First reduction in the greased gear case of a small floor robot, between the motor and the next wheel. Heights are from the boss that the gear rests on.

- Runs free on a fixed 2 mm steel pin. An upper boss stands at 6.9 mm.
- Motor pinion: acetal, 10 teeth, module 0.5, 20°, profile shift +0.35, axis 12.5 mm away, teeth from 2.5 to 6.9 mm.
- Driven wheel: acetal, 48 teeth, module 0.5, shift -0.2, axis 15.0 mm away on the other side, teeth from 0.5 to 3.3 mm.
- Motor torque 1.8 mN m at 6,000 rpm, and about 6 mN m for up to 2 s when stalled.
- The air is often damp.
- 100,000 a year.

The centre distances give a wheel of 40 teeth and a pinion of 12, moulded as one piece. The pinion is 3.9 mm high and covers the driven wheel's teeth. The 40-tooth wheel starts there, so it passes 0.6 mm above the driven wheel. At 6.6 mm in all, 0.3 mm of end play is left.

Both neighbours are acetal, so this gear is nylon 6: unlike plastics wear each other less. Nylon swells in damp air, so the large wheel's teeth are cut 0.125 mm thinner than nominal. The bore is 2.15 mm on the 2 mm pin so that the gear runs free; it widens slightly as the gear swells.

The wheel's shift of -0.35 and the pinion's +0.2 offset those of their partners and keep the centres standard.

At stall the pinion's teeth carry 6 × 4 / 3 = 8 N. Over 2.8 mm of face that is 8 / (2.8 × 0.5 × 0.25) = 23 MPa, which nylon stands for 2 s.

The model, in CadQuery:

```python
"""Stepped gear."""

from math import acos, cos, pi, radians, sin, tan
import cadquery as cq

LEAD_IN = 0.3
MODULE = 0.5
PRESSURE = radians(20)
BACKLASH = 0.1
NYLON_BACKLASH = 0.25  # nylon wheels swell in damp air
SHIFT = 0.2
SMALL_SHIFT = 0.35  # for pinions under 12 teeth
FIRST_TEETH = 40
PINION_TEETH = 12
PIN_BORE = 2.15


def polar(r, angle):
    return r * cos(angle), r * sin(angle)


def bore(d, z0, z1):
    """A bore with a lead-in at both mouths."""
    r = d / 2
    return (
        cq.Workplane("XZ")
        .polyline([(0, z0), (r + LEAD_IN, z0), (r, z0 + LEAD_IN), (r, z1 - LEAD_IN), (r + LEAD_IN, z1), (0, z1)])
        .close()
        .revolve(360, (0, 0, 0), (0, 1, 0))
    )


def involute(angle):
    return tan(angle) - angle


def half_tooth(teeth, module, shift, r):
    """Half the angle that a tooth takes at radius r, without backlash."""
    base = module * teeth / 2 * cos(PRESSURE)
    return (pi / 2 + 2 * shift * tan(PRESSURE)) / teeth + involute(PRESSURE) - involute(acos(min(base / r, 1)))


def spur(plane, teeth, module, shift=0, backlash=BACKLASH):
    """The outline of an involute gear with a tooth on +x, drawn on a workplane."""
    pitch = module * teeth / 2
    root, tip = pitch + module * (shift - 1.25), pitch + module * (shift + 0.9)
    start = pitch * cos(PRESSURE)
    flank = [(r, half_tooth(teeth, module, shift, r) - backlash / 4 / pitch) for r in (start, (start + tip) / 2, tip)]
    outline = plane
    for k in range(teeth):
        at = 2 * pi * k / teeth
        up, down = ([polar(r, at + side * a) for r, a in flank] for side in (-1, 1))
        feet = [polar(root, at - flank[0][1]), polar(root, at + flank[0][1])]
        outline = outline.lineTo(*feet[0]) if k else outline.moveTo(*feet[0])
        outline = (
            outline.lineTo(*up[0])
            .threePointArc(up[1], up[2])
            .lineTo(*down[2])
            .threePointArc(down[1], down[0])
            .lineTo(*feet[1])
        )
    return outline.close()


pinion = spur(cq.Workplane("XY"), PINION_TEETH, MODULE, SHIFT).extrude(3.9)
wheel = (
    spur(cq.Workplane("XY", origin=(0, 0, 3.9)), FIRST_TEETH, MODULE, -SMALL_SHIFT, NYLON_BACKLASH)
    .extrude(2.7)
    .rotate((0, 0, 0), (0, 0, 1), 180 / FIRST_TEETH)
)

result = pinion.union(wheel).cut(bore(PIN_BORE, 0, 6.6))
```
